A folding garden bench needs a low crosspiece between each pair of legs to keep the legs square when someone pushes the bench sideways.

Requirements:
- Span between the legs' inner faces: 956 mm. This piece sets that distance.
- Each leg has a round-ended mortise 34 × 10 mm, 18 mm deep, long side along the leg, its mouth chamfered 1 mm.
- A 300 N sideways push at a seat height of 437 mm is shared by four such joints: at most 33 N m at each end, in the plane of the two legs.
- Thickness at most 30 mm, since another crosspiece folds in close behind.
- Rain, sun and wet ground; no upkeep.
- 6,000 a year, two to a bench.

The joint decides this piece, since 33 N m has to pass through a tenon that fits a 34 × 10 mm mortise. A solid teak tenon of 33.9 × 9.9 mm has a section modulus of about 1,580 mm³, so it sees 21 MPa, well under teak's 90. The round ends leave each cheek a flat only 24 mm wide, glued over 16 mm of its length inside the chamfer. If these two flats took the whole moment, their glue would see about 9 MPa in shear, too much to trust in the wet. The round ends and the shoulders must take a share, and a racking test must confirm that the joint holds.

The board is 42 × 16 mm. That leaves a shoulder 4 mm wide beyond the mortise at its ends and 3 mm at its sides, enough to hide the chamfered mouth and hold the legs at 956 mm. The corners are rounded 6 mm.

It is moulded in long lengths, sawn, and each tenon is routed all round in one clamping, so tenon and shoulder stay true to each other. The tenon is 17 mm long and leaves 1 mm at the bottom for glue. Both ends are alike, so it fits either way round.

CAD program (FreeCAD, mm):

```python
"""Stretcher."""

import FreeCAD as App
import Part
from FreeCAD import Vector

WIDTH = 1000                        # over the legs
BAR_T = 22
BOARD_T, BOARD_R = 16, 6            # section of stretchers; the backrest is as thick
LEG_SPAN = WIDTH - 2 * BAR_T
TENON_L, GLUE = 17, 0.1             # the room for glue comes off the tenon
STRETCHER_MORTISE = (34, 10)
STRETCHER_W = 42
span = LEG_SPAN
width = STRETCHER_W
thickness = BOARD_T
edge_r = BOARD_R
mortise = STRETCHER_MORTISE

tenon_w, tenon_t = (size - GLUE for size in mortise)
r = tenon_t / 2
y = tenon_w / 2 - r                 # centres of the round ends
x = span / 2 + TENON_L
outline = Part.Wire([
    Part.LineSegment(Vector(-x, -y, -r), Vector(-x, y, -r)).toShape(),
    Part.Arc(Vector(-x, y, -r), Vector(-x, y + r, 0), Vector(-x, y, r)).toShape(),
    Part.LineSegment(Vector(-x, y, r), Vector(-x, -y, r)).toShape(),
    Part.Arc(Vector(-x, -y, r), Vector(-x, -y - r, 0), Vector(-x, -y, -r)).toShape(),
])
tenons = Part.Face(outline).extrude(Vector(2 * x, 0, 0))

board = Part.makeBox(span, width, thickness, Vector(-span / 2, -width / 2, -thickness / 2))
long_edges = [e for e in board.Edges if e.BoundBox.XLength > span / 2]
board = board.makeFillet(edge_r, long_edges)
board = board.fuse(tenons).removeSplitter()

result = board
Part.show(result)
```
